Please design the post that steadies a 700 mm underwater vehicle in its ship's lifting saddle. Two stand on top of the hull, and each enters a notch 65 mm wide. The saddle touches it between 55 and 100 mm above the hull's crown.

Take the seat plane, 2 mm below the crown, as datum. The fore seat is a round recess of 50 mm, 3 mm deep. The aft one is an open flat, 72 mm along the hull and 75 across, and the hull ahead of it rises 2 mm above the seat. Both have an M12 thread, 24 mm deep, in the middle. One post must fit both.

When the ship rolls, one post may take 3.2 kN sideways, up to 110 mm above the seat. It lives in seawater and gets knocked. We need eight a year.

The side load tips the post about the edge of its seat: 3.2 kN x 110 mm over a radius of 24.35 mm pulls the bolt with 14 kN. A tightened M12 holds that, so one central bolt is enough.

The post is turned from 6061 bar in two set-ups and painted. Its 49.7 mm spigot drops into the fore recess and stands equally well on the aft flat. The 96 mm flange starts 3.5 mm above the seat, which clears the recess's rim and the hull's crown. A cone leads from the flange to a shank of 60 mm, which leaves 5 mm of play in the notch. The shank is straight from 45.5 to 115 mm, past both ends of the saddle's reach, and its top is chamfered by 5 mm to find the notch.

A 20 mm socket sinks the bolt's head to 40 mm above the seat. An M12 x 60 then reaches 20 mm into the thread.

The model, in CadQuery:

```python
"""Guide post. It enters a notch of the ship's saddle. Its seat is z = 0."""

import cadquery as cq

LEAD_IN = 0.5
GUIDE_R = 30
GUIDE_FOOT_R = 48
GUIDE_HEIGHT = 118
GUIDE_SEAT = 50
GUIDE_SEAT_DEPTH = 2
POST_SOCKET, POST_BOLT_Z = 20, 40
M12_CLEAR = 13.5


def turned(points):
    """Revolves (r, z) points about z."""
    return cq.Workplane("XZ").polyline(points).close().revolve(360, (0, 0, 0), (0, 1, 0))


foot, top, seat = GUIDE_SEAT_DEPTH + 1.5, GUIDE_SEAT_DEPTH + GUIDE_HEIGHT, GUIDE_SEAT / 2 - 0.15
post = turned([(M12_CLEAR / 2, 0), (seat - LEAD_IN, 0), (seat, LEAD_IN), (seat, foot), (GUIDE_FOOT_R, foot), (GUIDE_FOOT_R, foot + 10), (GUIDE_R, foot + 42),
               (GUIDE_R, top - 5), (GUIDE_R - 5, top), (POST_SOCKET / 2, top), (POST_SOCKET / 2, POST_BOLT_Z), (M12_CLEAR / 2, POST_BOLT_Z)])

result = post
```
